A lift column slides up and down in front of a carriage plate on a welding gantry, and this part screens the column's rails and rack from spatter and keeps hands away. The datum is the plate's back face, at its lower edge and mid-width. The plate is 356 mm wide and 25 mm thick, with M6 threads in the middle of its side edges at heights 750, 900 and 1,040. The column is 200 mm square, centred 188 mm ahead, with stops that reach 170 mm to the left, screw heads included; it passes out at top and bottom. The right side is closed by a separate flat sheet that is welded on. The shop's press brake can follow one deep side only with a short return. Thirty a year.

A full U would need two sides 388 mm deep on a front of 360 mm, and the brake can't close that. So this sheet forms the left side, the front and a 30 mm return on the right. The flat side sheet meets the return there, and the weld lies on a plane face, away from the bend.

The sheet is 2 mm DC01, 1,070 mm high and open at both ends for the column. Its inside width is 356 mm, the same as the carriage plate, so there is no play: the thin sides are sprung apart by hand to go over the plate, and then lie flat on its edges. That leaves 8 mm beside the screw heads of the column's stops and 98 mm in front of the column.

The open ends don't keep hands away. A hand fits through the 98 mm, and the stops shear past the left side's upper and lower edges with only those 8 mm between. End plates wouldn't cure this, as the stops have to pass out beside the column. So the lift may run only while the gantry's fence is shut and its deck is empty: the fence's switch and the deck's scanner must be connected and must stop it. The gantry has one scanner, which sees 3 m from the ladder's end of a deck 6 m long, so the lift could be started again with somebody on the far half. The designer of the gantry's controls is asked for a second 3 m scanner at the other end, which must stop the lift too; the lift mustn't run without it.

Three 6.6 mm holes in the left side, 12.5 mm from the datum face, meet the threads in the plate's edge. The piece weighs about 13 kg and carries only itself and the side sheet. Two bends with 2 mm inside radius make it stiff enough to stand free in front.

The part in CadQuery (millimetres):

```python
"""Carriage housing."""

import cadquery as cq

CLEAR = {3: 3.4, 4: 4.5, 5: 5.5, 6: 6.6, 8: 9, 10: 11, 12: 13.5, 16: 17.5, 20: 22}  # ISO 273 medium
CARRIAGE_W = 356
CARRIAGE_T = 25
CARRIAGE_BACK = -662
CARRIAGE_LOW = -280
HOUSING_FRONT, HOUSING_H, HOUSING_T, HOUSING_SCREW_ZS = -1050, 1070, 2, (470, 620, 760)
HOUSING_HALF = CARRIAGE_W / 2 + HOUSING_T
HOUSING_SEAM = HOUSING_FRONT + 30  # one side is welded on, as the U is too deep for the brake

front = HOUSING_FRONT - CARRIAGE_BACK
seam = HOUSING_SEAM - CARRIAGE_BACK
inner_half = HOUSING_HALF - HOUSING_T

# inside radius = thickness
bend_x = HOUSING_HALF - 2 * HOUSING_T
bend_y = front + 2 * HOUSING_T

housing = (
    cq.Workplane("XY")
    .moveTo(-HOUSING_HALF, 0)
    .lineTo(-HOUSING_HALF, bend_y)
    .tangentArcPoint((-bend_x, front), relative=False)
    .lineTo(bend_x, front)
    .tangentArcPoint((HOUSING_HALF, bend_y), relative=False)
    .lineTo(HOUSING_HALF, seam)
    .lineTo(inner_half, seam)
    .lineTo(inner_half, bend_y)
    .tangentArcPoint((bend_x, front + HOUSING_T), relative=False)
    .lineTo(-bend_x, front + HOUSING_T)
    .tangentArcPoint((-inner_half, bend_y), relative=False)
    .lineTo(-inner_half, 0)
    .close()
    .extrude(HOUSING_H)
)

screw_holes = (
    cq.Workplane("YZ", origin=(-HOUSING_HALF, 0, 0))
    .pushPoints([(-CARRIAGE_T / 2, z - CARRIAGE_LOW) for z in HOUSING_SCREW_ZS])
    .circle(CLEAR[6] / 2)
    .extrude(2 * HOUSING_T, both=True)
)

result = housing.cut(screw_holes)
```
